On an underwater dredging crawler, each of the two lift arms turns on a 25 mm pin between a pair of these posts, 22 mm apart, which also carry the front of the hull. Measured from the pin's centre, the post stands on a steel beam 160 mm below, 80 mm wide with its edges rounded to 10 mm, and centred under the pin, and meets the underside of a steel pad 83 mm above, which reaches from 92 mm behind to 38 mm in front. The lift cylinder pushes each pair back at the pin with up to 12 kN while the hull pushes its top forward as hard, and steering against a wall adds 2 kN sideways at the pin; all this happens in silty water, and 160 posts are needed a year.

Two flat faces to join and one pin to hold call for a plain upright plate, laser cut from S355 and welded at both ends. It is 60 mm wide at the foot, which is all the flat between the beam's rounded edges; the welds across the foot's two ends lie on the start of the curve. The top is 80 mm wide and set back, from 50 mm behind the pin to 30 mm in front, because the pad lies further back than the beam.

At the pin the plate swells to about 84 mm, which leaves 29 mm of steel on each side of the hole. There, 12 kN × 83 mm shared by two plates gives 29 MPa, and 55 at the foot. The side push governs the 15 mm thickness: the arm leans on one plate at a time, and 2 kN × 160 mm on its 60 × 15 mm foot adds 142 MPa with no help from the pad. That makes some 200 MPa in all, against the steel's yield of 355.

The hole is cut small and reamed to 25 mm through both plates after welding, so that the pin runs straight.

The part in build123d (millimetres):

```python
"""Front post."""

from functools import cache
from math import radians, sin, tan
from build123d import *

BOX = (80, 60, 5)  # the hollow beam under the post: width, height and wall
CROSS_X, CROSS_Z = (390, -170), 135
POST_T = 15
POST_W = 60
PAD_T = 10
FOOT_T = 15
HULL_Z = 433
PIVOT = (CROSS_X[0], 325)
PIN_D = 25


def rounded(points, closed=True):
    """Lines through (point, radius) corners, with a tangent arc at each radius."""
    edges, ends = [], []
    for k, (p, r) in enumerate(points):
        a, b = (points[k - 1][0] - p).normalized(), (points[(k + 1) % len(points)][0] - p).normalized()
        half = radians(a.get_angle(b)) / 2
        ends.append((p + a * (r / tan(half)), p + (a + b).normalized() * (r / sin(half) - r), p + b * (r / tan(half))) if r else (p, p, p))
    for k, (start, mid, end) in enumerate(ends):
        if points[k][1]:
            edges.append(Edge.make_three_point_arc(start, mid, end))
        following = ends[(k + 1) % len(ends)][0]
        if (closed or k < len(ends) - 1) and (following - end).length > 1e-6:
            edges.append(Edge.make_line(end, following))
    return Wire(edges)


def outline(*corners):
    """A flat sketch through (x, y) or (x, y, corner radius), facing +Z."""
    face = Face(rounded([(Vector(c[0], c[1]), c[2] if len(c) > 2 else 0) for c in corners]))
    return face if face.normal_at().Z > 0 else -face


def holes(points, d):
    """Round holes in the sketch being drawn."""
    with Locations(*points):
        Circle(d / 2, mode=Mode.SUBTRACT)


POST_H = HULL_Z - FOOT_T - PAD_T - CROSS_Z - BOX[1] / 2


@cache
def make_front_post():
    """Two of these make the fork for a lift arm; origin at the pivot, on one face of the plate, with X forward and Y up."""
    foot = CROSS_Z + BOX[1] / 2 - PIVOT[1]
    with BuildPart() as piece:
        with BuildSketch():
            add(outline((-POST_W / 2, foot), (POST_W / 2, foot), (POST_W / 2 + 12, 0, 60), (POST_W / 2, foot + POST_H), (-POST_W / 2 - 20, foot + POST_H), (-POST_W / 2 - 12, 0, 60)))
            holes([(0, 0)], PIN_D)
        extrude(amount=POST_T)
    return piece.part


result = make_front_post()
```
